A slag screen lies inside a flux vessel and has to be lifted out level by hand, through the open top. Design its handle.

Datum: the centre of the screen's upper face. The screen is a 290 mm disc of 2 mm stainless steel with an upright rim, 282 mm inside. The handle is welded to the disc inside that rim. The vessel's mouth is 620 mm above the screen. With the lid on, a 45 mm pipe hangs down the middle and ends 459 mm above the screen.

Screen and slag weigh up to 4 kg. Warm, abrasive flux flows past all the time and must not collect rust. 60 a year, two per machine.

A single hoop with one foot on each side of the disc keeps the screen level when it is lifted at the middle. I bend it from 6 mm rod in 304, which welds to the stainless disc and sheds no rust into the flux.

The feet are 264 mm apart on centres, which leaves 6 mm to the rim. The top bar is 430 mm up: its upper side, at 433, stays 26 mm below the pipe, and a hand reaches it 187 mm down from the vessel's mouth.

Taken as a simple beam, the top bar sees 40 N x 264 / 4 = 2.6 N m, or 124 MPa. Both bends have a 40 mm radius. The thin rod hardly disturbs the falling flux.

The part in build123d (millimetres):

```python
"""Screen bail. The origin is the centre of the screen's upper face, and X points up."""

from build123d import *

BAIL = (264, 430)
BAIL_D = 6
BAIL_R = 40
CUT = Mode.SUBTRACT


def ring(d, bore=0, plane=Plane.XY):
    with BuildSketch(plane) as sketch:
        Circle(d / 2)
        if bore:
            Circle(bore / 2, mode=CUT)
    return sketch.sketch


BAIL_LINE = [(0, -BAIL[0] / 2), (BAIL[1], -BAIL[0] / 2), (BAIL[1], BAIL[0] / 2), (0, BAIL[0] / 2)]

with BuildPart() as part:
    with BuildLine():
        FilletPolyline(*BAIL_LINE, radius=BAIL_R)
    sweep(ring(BAIL_D, plane=Plane.YZ.shift_origin(BAIL_LINE[0])))

result = part.part
```
